A rotary vacuum joint hangs from the end of a turning spindle. Its body should stand still, but bearing drag of 0.006 N m would wind up its hose. We need a piece that stops this without pushing the joint sideways, because the spindle must run true.

The body is 10 mm in diameter on the spindle's axis. Its hose branch, also 10 mm wide, leaves rearward and is flat-sided to 14 mm from the axis. The mounting face is vertical, 23 mm in front of the axis, with two 3.4 mm holes at 7.5 mm to each side; their screws reach 6.5 mm beyond the face. From the height of these holes, the branch spans -7.5 to +2.5 mm. A plate comes up to -9 mm, but drops to -24 mm for service; a turning disc lies at +14 mm. The piece must come off for belt changes. Clean air; 300 a year.

The drag is tiny: 6 N mm at 14 mm from the axis is 0.43 N. Guidance matters more than strength, so this is a milled acetal block, which slides on the joint's body without grease and does not scratch it.

The block is 22 mm wide and 10 mm high and runs from the mounting face to 14 mm behind the axis. A slot of 10.2 mm, open to the rear, takes both the round body and its flat-sided branch. That leaves 0.1 mm on each side: the joint can follow the spindle's small run-out, but its branch soon meets a tine. The screws can shift 0.2 mm to each side in their 3.4 mm holes, more than this gap, so they must be tightened with the joint free between the tines. The tines are 5.9 mm thick.

Centred on the screw holes, the block spans ±5 mm. It holds the branch over 7.5 mm of its height, clears the plate by 4 mm and the disc by 9 mm. Two M3 threads, 8 mm deep, go straight into the acetal, since the screws are seldom undone. With them out and the plate dropped, the fork comes off downward.

The part in build123d (millimetres):

```python
"""Union fork. The spindle's axis is x = y = 0; z = 0 is the block's underside, 5 mm below the screw holes."""

from build123d import *

UP = (0, 0, 1)
RIGHT = (1, 0, 0)
FRONT = (0, -1, 0)
REAR = (0, 1, 0)
SIDES = (-1, 1)
PITCH = {2.5: 0.45, 3: 0.5, 4: 0.7, 5: 0.8, 6: 1}
THREAD_DEPTH = {2.5: 6.5, 3: 8, 4: 10}  # of blind holes
SEAT_PLAY = 0.2
BACK_Y = -23
UNION_D = 10
FORK_W, FORK_H, FORK_REACH, FORK_SCREW_X = 22, 10, 14, 7.5


def at(point, way=UP, across=None):
    """A place whose z points along way, and whose x along across."""
    across = across or (REAR if way[0] else RIGHT)
    return Location(Plane(origin=point, x_dir=across, z_dir=way))


def block(xs, ys, zs, mode=Mode.ADD):
    """A box between the given limits."""
    with Locations((min(xs), min(ys), min(zs))):
        Box(*(abs(b - a) for a, b in (xs, ys, zs)), align=Align.MIN, mode=mode)


def drilled(points, face, d, depth):
    """Holes into the face that looks along face."""
    with Locations(*[at(p, face) for p in points]):
        Cylinder(d / 2, depth, align=(Align.CENTER, Align.CENTER, Align.MAX), mode=Mode.SUBTRACT)


def tapped(points, face, m, depth=None):
    """Blind threads, with the tap drill running on for two pitches."""
    depth = depth or THREAD_DEPTH[m]
    drilled(points, face, m - PITCH[m], depth + 2 * PITCH[m])
    drilled(points, face, m, depth)


slot = UNION_D + SEAT_PLAY
with BuildPart() as fork:
    block((-FORK_W / 2, FORK_W / 2), (BACK_Y, FORK_REACH), (0, FORK_H))
    with BuildSketch(), Locations((0, FORK_REACH / 2)):
        SlotCenterToCenter(FORK_REACH, slot, rotation=90)
    extrude(amount=FORK_H, mode=Mode.SUBTRACT)
    tapped([(side * FORK_SCREW_X, BACK_Y, FORK_H / 2) for side in SIDES], FRONT, 3)

result = fork.part
```
